- Carries one propeller and its gear on a toy quadcopter.
- Datum: outer face of the lower bush, z up.
- Bushes: two, bore 1.55 mm, outer faces at z 0 and z 7.4. The lower one's flange is 3.6 mm across.
- Gear: bore 1.12 mm, 2.4 mm high, lies on the upper bush at rest. It is pushed on from above and must stop at a fixed height.
- Propeller: hub foot at z 9.8; bore 1.04 mm, narrowing to 0.97 mm from z 12.9 to 15.1, where it is blind.
- A cover lies 1.8 mm below the lower bush.
- Lift of 0.27 N pulls the shaft up; 2.2 mN m at 16,400 rpm. End float 0.2 to 0.4 mm.
- Dry indoor air, no seals. 400,000 a year.

Lift pulls upward, so the thrust face belongs at the bottom: a head 2.6 mm across and 0.7 mm thick under the lower bush. It bears on about 3.4 mm², which is 0.08 MPa.

Above it the shaft has three diameters. The 1.5 mm journal has 0.05 mm of play in the bushes. The gear's seat is knurled to 1.2 mm across, for 0.08 mm of grip, and the end is 1.0 mm, so the gear passes over it freely. The square step 7.7 mm above the head stops the gear and sets the end float at 7.7 - 7.4 = 0.3 mm. The tip ends 15 mm above the head's face, short of the propeller's blind end.

Torsion is worst at the 1.0 mm end: 16 × 2.2 / π = 11 MPa, little for stainless steel.

At 400,000 a year I turn the shaft from bar on sliding-head lathes, roll the knurl there too, and grind only the journal. Heading it from wire would waste less metal, but reducing 1.5 mm wire to 1.2 mm leaves a sloping step, on which the gear would wedge at no fixed height.

The model, in CadQuery:

```python
"""Propeller shaft.

The heights among the constants count from the top of the propeller's hub, 16.9 mm above the lower bush's outer face.
The solid's z = 0 is the head's thrust face, which at rest lies 0.3 mm below that bush.
"""

import cadquery as cq

POD_FLOOR = -9.9
TUBE_Z = -16.5
BUSH_FLANGE_T = 0.4
SHAFT_D, GEAR_SEAT_D, SHAFT_END_D, SHAFT_HEAD_D, SHAFT_HEAD_T, SHAFT_TOP = 1.5, 1.2, 1, 2.6, 0.7, -2.2
END_FLOAT = 0.3
GEAR_Z = POD_FLOOR + BUSH_FLANGE_T  # its hub lies on the upper bush
SHAFT_Z = TUBE_Z - BUSH_FLANGE_T - END_FLOAT  # the thrust face of its head
HUB_H = 7.1


def turned(profile):
    """A profile of radius and z, revolved about z."""
    return cq.Workplane("XZ").polyline(profile).close().revolve(360, (0, 0), (0, 1))


def shaft_profile():
    """From the head's thrust face at z = 0. The gear passes freely over the thin end, and is pressed onto its own knurl, drawn here as a plain round, down to a square shoulder."""
    head, journal, seat, end = SHAFT_HEAD_D / 2, SHAFT_D / 2, GEAR_SEAT_D / 2, SHAFT_END_D / 2
    shoulder, hub, top = GEAR_Z - SHAFT_Z, -HUB_H - SHAFT_Z, SHAFT_TOP - SHAFT_Z
    return [(0, -SHAFT_HEAD_T), (head - 0.2, -SHAFT_HEAD_T), (head, 0.2 - SHAFT_HEAD_T), (head, 0), (journal, 0), (journal, shoulder), (seat, shoulder),
            (seat, hub - 0.1), (end, hub + 0.2), (end, top - 0.3), (end - 0.15, top), (0, top)]


def make_shaft():
    return turned(shaft_profile())


result = make_shaft()
```
